Two long runners support an agricultural training drone on soft ground, and this part is the bare runner. From its middle, fittings with 20.2 mm bores hold it at 60 mm to each side, each 36 mm long with a 4 mm bolt running across the runner at its centre; foam sleeves with a 19.4 mm bore, 166 mm long, must grip it outboard of both fittings, and plugs for 20 mm tube with a 1 to 2 mm wall close the ends. In the worst landing 510 N pushes up at the middle of one sleeve, 164 mm from the runner's middle, and 6,000 are needed a year for use in wet, fertilised fields.

The worst landing bends the runner over one fitting. From the sleeve's middle to the bolt is 104 mm, so the moment is 510 × 0.104 = 53 N m.

A 20 × 1 mm tube has a section modulus of 270 mm³, which gives 196 MPa. That is below the roughly 275 MPa yield of 6061-T6, so the thinnest wall that suits the plugs is enough, and a stronger alloy is unnecessary. A landing right on the tip could still bend it.

The length is 494 mm, which lets each foam sleeve end flush with the tube. The foam's smaller bore grips the plain surface, so no groove or stop is needed.

I saw it from drawn tube and drill two 4.2 mm cross holes in a jig. They run across the runner, near the line where bending stress is lowest. Anodising resists the residue.

CAD program (OpenSCAD, mm):

```openscad
// Skid.

$fn = 96;

LEG_Y = 60;
SKID_D = 20;
SKID_WALL = 1;
SKID_LONG = 494;
eps = 0.01;

module tube(d, wall, long) {
    rotate([90, 0, 0])
        difference() {
            cylinder(d = d, h = long, center = true);
            cylinder(d = d - 2 * wall, h = long + 2 * eps, center = true);
        }
}

difference() {
    tube(SKID_D, SKID_WALL, SKID_LONG);
    for (y = [LEG_Y, -LEG_Y])
        translate([0, y, 0])
            rotate([0, 90, 0])
                cylinder(d = 4.2, h = 2 * SKID_D, center = true);
}
```
